- The last section of a toy spider's leg. It curves down toward the floor but must not touch it: the tip ends level with the belly, 14 mm up.
- x runs outward along the leg, z up from the floor.
- It mates with the shin, whose end face is at x 74.3, 7.2 mm wide, from z 47.3 to 60.
- The shin's tenon reaches x 79. It is 3.9 mm wide at z 58.4, with its underside near z 48. Its top is at z 58.4 as far as x 76.2, then at z 60.6.
- The claw is lowered on to it from above.
- Reach: no further than x 130. Neighbouring claws swing alongside by ±8°.
- A child may lift or push the tip with 7 N, or pull it outward with 70 N. No sharp point.
- Eight per toy, 800,000 a year.

The claw is a curved, tapering limb in moulded ABS. It is 10 mm wide at the shin, where the bending is greatest, and about 5 mm at the tip. The tip is cut off flat at z 14 and is some 7 mm long there, so there is no point to prick a child. It reaches about x 116.

A channel open below runs through the whole claw, so the mould needs only one core from that side. The channel is 4 mm wide at the tenon and narrows outward by 2.3° a side, so that the side walls are still about 1.1 to 1.5 mm thick at the narrow tip.

The same channel is the socket for the shin. Its roof is low, at z 58.45, as far as x 76.1, and higher beyond. The low part drops in front of the tenon's step and takes the force of an outward pull. It doesn't keep the claw from tilting or lifting off the tenon; only the cement does. 70 N at the tip, 40 mm below the tenon's middle, is a moment of 2.8 N m. On the tenon's two flanks alone, 104 mm² in all, that would be a shear of up to 14 MPa, which is much for a cemented joint. So the end face must be cemented as well as the flanks, with a solvent cement that welds ABS, and a cemented sample must be pulled at the tip with 70 N before release. The end face stops at x 74.35, a 0.05 mm bond line from the shin.

The part in CadQuery (millimetres):

```python
"""Claw."""

import math
import cadquery as cq

FINE = 0.7  # degrees of draft, on the channel's sides
SIDES = (1, -1)  # left, right
CLAW_CREASE = 0.38
TENON = [[(73.4, 49)], [(79, 48)], [(79, 60.6)], [(76.3, 60.6)], [(76.2, 58.4)], [(73.4, 58.4)]]
CLAW_ROWS = (
    ((72, 45.8), (72, 70.2), 5.1), ((80.3, 43.1), (84.1, 61.1), 5), ((87.4, 39.7), (93.2, 52.7), 4.7),
    ((95.3, 33.8), (102.4, 41.4), 4.2), ((103, 24.6), (110.1, 28.6), 3.5), ((111.2, 11), (117.4, 11.2), 2.5),
)
CLAW_ENDS = [[(74.35, 14)], [(125, 14)], [(125, 67)], [(75.7, 67)], [(74.35, 64.6)]]
CLAW_CORE = [[(70, 0)], [(113.2, 0)], [(112.6, 16.4), (107.9, 27.4), (100.4, 39.8), (91.4, 50.9), (82.6, 59), (78.5, 62.2)], [(76.15, 62.6)], [(76.1, 58.45)], [(70.5, 58.45)]]
LEG_CORE_W = 4  # at the tenon's step; the claw is a channel, open below
SIDE_VIEW = cq.Plane.named("XZ")  # sketches in (x, z)


def rise(angle):
    return math.tan(math.radians(angle))


def inset(runs, by):
    """The same outline, further in. An outline is a list of runs: a corner, or the points of a curve."""
    points = [cq.Vector(*p) for run in runs for p in run]
    turn = math.copysign(1, sum(a.cross(b).z for a, b in zip(points, points[1:] + points[:1])))
    moved = []
    for before, p, after in zip(points[-1:] + points, points, points[1:] + points[:1]):
        a, b = (cq.Vector(-v.y, v.x).normalized() * turn for v in (p - before, after - p))
        moved.append(p + (a + b) * (by / (1 + a.dot(b))))
    moved = iter(moved)
    return [[next(moved).toTuple()[:2] for _ in run] for run in runs]


def closed(runs):
    edges = []
    for run, following in zip(runs, runs[1:] + runs[:1]):
        if len(run) > 1:
            edges.append(cq.Edge.makeSpline(run))
        if (run[-1] - following[0]).Length > 1e-6:
            edges.append(cq.Edge.makeLine(run[-1], following[0]))
    return cq.Wire.assembleEdges(edges)


def layered(runs, levels, on):
    """A solid through one outline at several levels (height, inset)."""
    return cq.Solid.makeLoft([closed([[on.toWorldCoords((*p, high)) for p in run] for run in inset(runs, by)]) for high, by in levels], True)


def limb_section(low, high, half, ridge):
    """A leg's section: widest at its ridge, with a crowned back and round shoulders."""
    low, high = cq.Vector(low[0], 0, low[1]), cq.Vector(high[0], 0, high[1])
    up = (high - low).normalized()
    wide, narrow = cq.Vector(0, half, 0), cq.Vector(0, 0.88 * half, 0)
    middle, shoulder = low + (high - low) * ridge, high - up * (0.26 * half)
    points = [shoulder + narrow, middle + wide, low + narrow, low - narrow, middle - wide, shoulder - narrow]
    edges = [cq.Edge.makeLine(a, b) for a, b in zip(points, points[1:])]
    edges.append(cq.Edge.makeThreePointArc(points[-1], high, points[0]))
    section = cq.Face.makeFromWires(cq.Wire.assembleEdges(edges))
    shoulders = sorted(section.Vertices(), key=lambda v: v.Center().dot(up))[-2:]
    return section.fillet2D(0.3 * half, shoulders).outerWire()


def limb(rows, ridge):
    return cq.Solid.makeLoft([limb_section(*row, ridge) for row in rows])


def channel(runs, width, at, taper=0):
    """The room inside a limb: so wide at one point (x, z), wider downward by its draft and narrower outward by its taper."""
    half = lambda x, z: width / 2 + (at[1] - z) * rise(FINE) - (x - at[0]) * rise(taper)
    return cq.Solid.makeLoft([closed([[cq.Vector(x, side * half(x, z), z) for x, z in run] for run in runs]) for side in SIDES], True)


claw = (
    cq.Workplane(obj=limb(CLAW_ROWS, CLAW_CREASE))
    .intersect(cq.Workplane(obj=layered(CLAW_ENDS, ((-6, 0.1), (0, 0), (6, 0.1)), SIDE_VIEW)))
    .cut(cq.Workplane(obj=channel(CLAW_CORE, LEG_CORE_W, TENON[4][0], 2.3)))
)

result = claw
```
